Two small friction clutches in a camera head each need a part that compresses the spring by a set amount, without anyone having to judge it. Take the shoulder on the clutch's shaft as zero, positive towards the shaft's free end.

- Shaft: 8.99 mm across up to the shoulder, with flats 8.2 mm apart. An M8 x 0.5 thread runs from 1.0 to 2.7.
- The pressure plate's back lies at -0.3. Its hole is 9.04 mm with flats 8.24 mm apart.
- On the plate sit a wave spring, 1.2 mm high at its working load, and a 0.3 mm shim. Both are 9.3 mm inside and 11.8 mm outside, and both need centring.
- Spring force: 40 N in one clutch, 22 N in the other.
- Free room: 12.4 mm across, up to 3.2 along the shaft.
- 400 a year; tightened from the free end.

The nut sets the spring by running home on the shoulder. Spring and shim end at -0.3 + 1.2 + 0.3 = 1.2 mm, so a nose 1.2 mm long touches the shoulder just when the flange behind it brings the spring to its working height.

The nose is 9.2 mm across. That centres the 9.3 mm spring and shim, and it is wider than the plate's hole, so the plate can back off by 0.3 mm at most. The flange is 11.8 mm across, as wide as the spring, and 1.4 mm thick. The whole nut is 2.6 mm long.

It is turned from brass C360, which won't gall on a stainless thread. At least 1.3 mm of full thread engages, over two turns, enough for 40 N. Over the thread the nose keeps a 0.6 mm wall.

A slot 1.6 mm wide and 0.6 mm deep across the free end takes a face spanner.

CAD program (CadQuery, mm):

```python
"""Clutch nut. Its nose centres spring and shim, and lets the plate give no more than 0.3.

Here z = 0 is the flange's face towards the spring, 1.2 from the shaft's shoulder; +z points to the free end.
"""

import cadquery as cq

SLOT_W = 1.6
SLOT_DEEP = 0.6
CLUTCH_R = 5.9
NUT_THREAD = 8
NUT_H = 1.4
NUT_NOSE = 1.2
NUT_NOSE_D = 9.2

nose = (
    cq.Workplane("XY")
    .circle(NUT_NOSE_D / 2)
    .extrude(-NUT_NOSE)
    .faces("<Z").edges().chamfer(0.1)
)

flange = (
    cq.Workplane("XY")
    .circle(CLUTCH_R)
    .extrude(NUT_H)
    .faces("<Z").edges().chamfer(0.1)
    .faces(">Z").edges().chamfer(0.15)
)

# threaded bore
nut = (
    flange.union(nose)
    .faces(">Z").workplane(origin=(0, 0, NUT_H))
    .hole(NUT_THREAD)
    .faces("<Z").edges(cq.selectors.RadiusNthSelector(0)).chamfer(0.05)
    .faces(">Z").edges(cq.selectors.RadiusNthSelector(0)).chamfer(0.1)
)

# spanner slots
nut = (
    nut.faces(">Z").workplane(origin=(0, 0, NUT_H))
    .rect(2 * CLUTCH_R + 1, SLOT_W)
    .cutBlind(-SLOT_DEEP)
)

result = nut
```
